Six transistors on a robot joint's drive board lose 9 W together. They hang under the board in closed air, and this part must lead their heat down to an aluminium deck. Heights are from the deck; x runs outward from the joint's axis.

- Board's underside: at 19 mm.
- Transistors: 0.8 thick, in a row at x = 31.5, 6 mm apart, from y = -15 to +15. Their cooling faces look down.
- Soft pad between: 36 × 7 mm, 1.5 thick, to be squeezed to 1.2; 5 W/mK.
- Deck: a notch 16 wide, centred on y = 0, runs outward from x = 27. The motor's leads pass through it and rise beyond x = 50.
- A plate at 11 to 13 mm has an opening from x = 27, 38 wide.
- The part may add 5 K at most.
- 3,000 a year.

The height follows from the stack: 19 - 0.8 - 1.2 = 17.0 mm. An error there changes the pad's squeeze, so both faces are cut to height.

The block is 36 wide, like the pad, and bridges the 16 mm notch. It stands on 10 mm of deck at each side, and the motor's leads pass underneath. In x it runs from 28 to 43. The pad covers the first 7 mm, and the rest makes room for two M3 screws at x = 39, y = ±13, over the solid deck. Their heads are sunk 3.3 deep, so nothing stands up towards the board.

Through 17 mm of 6061, counting only the pad's 7 × 36 mm, the resistance is about 0.4 K/W, or 3.6 K at 9 W. The pad, at some 1.3 K/W, matters far more, so a costlier metal would gain little. A plain block like this is milled from flat bar.

The model, in build123d:

```python
"""Heat block. It stands on thermal paste, across the deck's notch. Gap pad, block and deck lead the transistors' 9 W, at a motor current of 16 A, into the joint's housing at 1.9 K/W"""

from typing import NamedTuple
from build123d import *

PITCH = {2: 0.4, 2.5: 0.45, 3: 0.5, 4: 0.7, 5: 0.8, 6: 1, 8: 1, 10: 1, 12: 1, 15: 1, 20: 1.5, 22: 1}  # fine from M8 on
CLEAR = {2: 2.4, 2.5: 2.9, 3: 3.4, 4: 4.5, 5: 5.5, 6: 6.6}
CAP_HEAD = {2: 3.8, 2.5: 4.5, 3: 5.5, 4: 7, 5: 8.5, 6: 10, 8: 13}  # ISO 4762
BOARD_Z = 19
FET, FET_AT, FET_PITCH = (6, 5, 0.8), 31.5, 6  # the six transistors, in a row under the board
PAD_W = 7
PAD_SQUEEZED = 1.2
HEAT_FROM, HEAT_TO, HEAT_W, HEAT_H = FET_AT - PAD_W / 2, 43, 6 * FET_PITCH, BOARD_Z - FET[2] - PAD_SQUEEZED
HEAT_SCREWS = (39, 13)


class Holes(NamedTuple):
    """Equal holes in a face, whose normal points out of the metal."""
    name: str
    face: Plane
    points: list
    d: float
    depth: float
    kind: str = "drill"  # or tap, or ream
    through: bool = False
    counterbore: tuple = None  # diameter and depth
    countersink: float = 0
    pointed: bool = False  # it ends in the cone of a 118 degree drill

    @property
    def drilled(self):
        """Diameter and depth of the drill."""
        if self.kind == "tap":
            return self.d - PITCH[self.d], self.depth + (0 if self.through else 1.5 * PITCH[self.d] + 0.2)
        if self.kind == "ream":
            return round(self.d - 0.2, 1), self.depth + (0 if self.through else 0.6)
        return self.d, self.depth


def up(z):
    return Plane.XY.offset(z)


def sunk(d):
    """Counterbore for a socket screw."""
    return CAP_HEAD[d] + 0.5, d + 0.3


def spin(profile, mode=Mode.ADD, on=Plane.XY):
    """Revolves an (r, z) outline about the normal of a plane."""
    with BuildSketch(Plane(on.origin, on.x_dir, -on.y_dir)) as section:
        Polygon(*profile, align=None)
    return revolve(section.sketch, Axis(on.origin, on.z_dir), mode=mode)


def drill(*patterns):
    """Cuts patterns of holes; threads are plain, at their major diameter."""
    for h in patterns:
        r, (pilot, deep) = h.d / 2, h.drilled
        mouth = [(r, 0)]
        if h.counterbore:
            mouth = [(h.counterbore[0] / 2, 0), (h.counterbore[0] / 2, -h.counterbore[1]), (r, -h.counterbore[1])]
        if h.countersink:
            mouth = [(h.countersink / 2, 0), (r, r - h.countersink / 2)]
        foot = [(pilot / 2, -h.depth), (pilot / 2, -deep)] if deep > h.depth else []
        cutter = spin([(0, 0), *mouth, (r, -h.depth), *foot, (0, -deep - 0.3 * pilot * h.pointed)], Mode.PRIVATE)
        with Locations(h.face), Locations(*h.points):
            add(cutter, mode=Mode.SUBTRACT)


def heat_block_outline():
    with BuildSketch() as outline:
        with Locations((HEAT_FROM, 0)):
            RectangleRounded(HEAT_TO - HEAT_FROM, HEAT_W, 0.5, align=(Align.MIN, Align.CENTER))
    return outline.sketch


def heat_block_holes():
    x, y = HEAT_SCREWS
    return Holes("block screws", up(HEAT_H), [(x, y), (x, -y)], CLEAR[3], HEAT_H, through=True, counterbore=sunk(3))


with BuildPart() as piece:
    extrude(heat_block_outline(), HEAT_H)
    drill(heat_block_holes())

result = piece.part
```
